A small worm gear motor, rated at 125 N mm and 60 rev/min, drives a moulded gear of 66 teeth, module 0.8 and 20° pressure angle, whose axis lies 33.2 mm from the motor's. The motor's 3 mm shaft has a flat 1 mm from its axis, from 2 to 9 mm above the mounting face, and the large gear's 3.5 mm wide teeth start 4.2 or 5 mm above that face, depending on where the pair is used. Design the gear for the motor's shaft; each tape drive has two such pairs, so 40,000 are needed a year.

The centre distance fixes the tooth count: 2 x 33.2 / 0.8 - 66 = 17. That is just enough for 20° teeth without noticeable undercut.

The teeth are lightly loaded, 125 / 6.8 = 18 N. The bore decides the material. Only half of the flat carries the torque, over 1.12 mm, so the pressure peaks near 3 x 125 / (3.5 x 1.12²) = 85 MPa. Acetal would creep there and the flat would round off. I take steel 42CrMo4.

At 40,000 a year, metal injection moulding makes teeth and flatted bore together, with no hobbing or broaching. It wants an even section, so the pinion is a plain toothed disc without a hub, 3.5 mm wide like its mate. It is blackened against rust.

The bore is 0.06 mm over the shaft. That leaves 0.03 mm all round for a retaining adhesive, which alone keeps the pinion from sliding along the shaft; it is glued on level with the large gear's teeth. The teeth are thinned to leave the pair about 0.12 mm of backlash.

CAD program (CadQuery, mm):

```python
"""Pinion."""

from math import acos, cos, degrees, radians, sin, sqrt, tan
import cadquery as cq


def polar(r, angle, about=(0, 0)):
    return about[0] + r * cos(radians(angle)), about[1] + r * sin(radians(angle))


MODULE = 0.8
PINION_TEETH = 17
FACE = 3.5


def flatted(d, flat):
    y = sqrt((d / 2) ** 2 - flat**2)
    return (
        cq.Workplane("XY")
        .moveTo(flat, -y)
        .lineTo(flat, y)
        .threePointArc((-d / 2, 0), (flat, -y))
        .close()
    )


def teeth(count):
    """Involute spur teeth of 20 degrees, with 0.15 module of backlash in the pair."""
    pitch = MODULE * count / 2
    base, tip, root = pitch * cos(radians(20)), pitch + MODULE, pitch - 1.25 * MODULE
    involute = lambda r: degrees(tan(acos(base / r)) - acos(base / r))
    half = lambda r: 90 / count - degrees(0.04 * MODULE / pitch) + involute(pitch) - involute(max(r, base))
    profile = cq.Workplane("XY").moveTo(*polar(root, -half(root)))
    for a in [360 * k / count for k in range(count)]:
        profile = (
            profile.lineTo(*polar(base, a - half(base)))
            .threePointArc(polar(pitch, a - half(pitch)), polar(tip, a - half(tip)))
            .lineTo(*polar(tip, a + half(tip)))
            .threePointArc(polar(pitch, a + half(pitch)), polar(base, a + half(base)))
            .lineTo(*polar(root, a + half(root)))
            .lineTo(*polar(root, a + 360 / count - half(root)))
        )
    return profile.close()


result = teeth(PINION_TEETH).extrude(FACE).cut(flatted(3.06, 1.03).extrude(FACE))
```
